The hollow arm of a folding drone is open on its underside, so that the motor's wires can be laid in. This piece closes it. All sizes are in mm, x from the arm's pivot and z from the ground.
- The channel is 8 wide. It is to be closed from x 17.5 to the motor's seat, whose round closing disc has a radius of 7.85 about x 83. The arm's underside is flat at z 39.2, and the closed arm should be flush.
- The arm has a screw hole at x 70.6, entered from above: the head sits at z 45.0 and the boss under it ends at z 44.0.
- At x 23 a boss ends at z 41.6, with a pilot that is entered from below. Both screws are 1.4 x 4, with heads 2.7 across and 1.2 high.
- Three wires of 0.8 and one of 0.7 pass beside both bosses.
- No flight load, only the grip of a hand.
- Two a drone, 120,000 a year.

The cover carries nothing but a hand's grip, so a plain ABS moulding does. It is a strip 7.8 mm wide and 1.2 thick, which leaves 0.1 mm on each side in the channel. Its outer face lies at z 39.2, level with the arm.

The motor end is cut to a radius of 8.15 about the rotor's axis. It follows the seat's disc with a gap of 0.3 mm, so the disc can be fitted first.

The two fixings differ because the arm's holes do. At x 70.6 a 3.3 mm boss rises to z 44.0 and meets the arm's boss. The screw from above gets 3 mm of thread in it. At x 23 a short boss rises to z 41.6, with a well 1.3 mm deep from below, so that the head is sunk. Both bosses stand on the middle line and leave the wires a lane on each side.

The model, in CadQuery:

```python
"""Front wire cover."""

import math
import cadquery as cq

FRONT_REACH = 83  # pivot to rotor, along the arm
FRONT_BELL = 55.5  # height of the motor's top
WALL = 1.5
THIN = 1.2
DRAFT = 1
PLAY = 0.1
SMALL_PILOT = 1.1
SMALL_HOLE = 1.7
SMALL_WELL = 3.1
SMALL_BOSS = 3.3
ARM_W = 11
SEAT_D = 18.4
BELL_GAP = 0.5
BELL_H = 8.5
SHELF_SCREW = 12.4
BOTTOM = 39.2
KINK = 17  # where the arm's underside levels out


def lean(height, angle=DRAFT):
    return abs(height) * math.tan(math.radians(angle))


def peg(x, d, z0, z1, draft=0):
    """A round that has this diameter at z0 and narrows toward z1 by the draft."""
    foot = cq.Workplane("XY", origin=(x, 0, z0))
    if not draft:
        return foot.circle(d / 2).extrude(z1 - z0)
    way = cq.Vector(0, 0, math.copysign(1, z1 - z0))
    return cq.Workplane(obj=cq.Solid.makeCone(d / 2, d / 2 - lean(z1 - z0, draft), abs(z1 - z0), cq.Vector(x, 0, z0), way))


outer, inner = FRONT_REACH - SHELF_SCREW, KINK + 6
shelf, start, half = FRONT_BELL - BELL_H - BELL_GAP, KINK + 0.5, ARM_W / 2 - WALL - PLAY

cover = (
    cq.Workplane("XY", origin=(start, 0, BOTTOM))
    .box(FRONT_REACH - start, 2 * half, THIN, centered=(False, True, False))
    .cut(peg(FRONT_REACH, SEAT_D - 2 * THIN + 0.3, 0, 60))
    .union(peg(outer, SMALL_BOSS, shelf - 2.5, BOTTOM + 0.5, -DRAFT))
    .union(peg(inner, SMALL_WELL + 2, BOTTOM + 2.4, BOTTOM + 0.5, -DRAFT))
    .cut(peg(outer, SMALL_PILOT, shelf - 2, shelf - 6.1))
    .cut(peg(inner, SMALL_WELL, BOTTOM - 1, BOTTOM + 1.3))
    .cut(peg(inner, SMALL_HOLE, BOTTOM, BOTTOM + 3))
)

result = cover
```
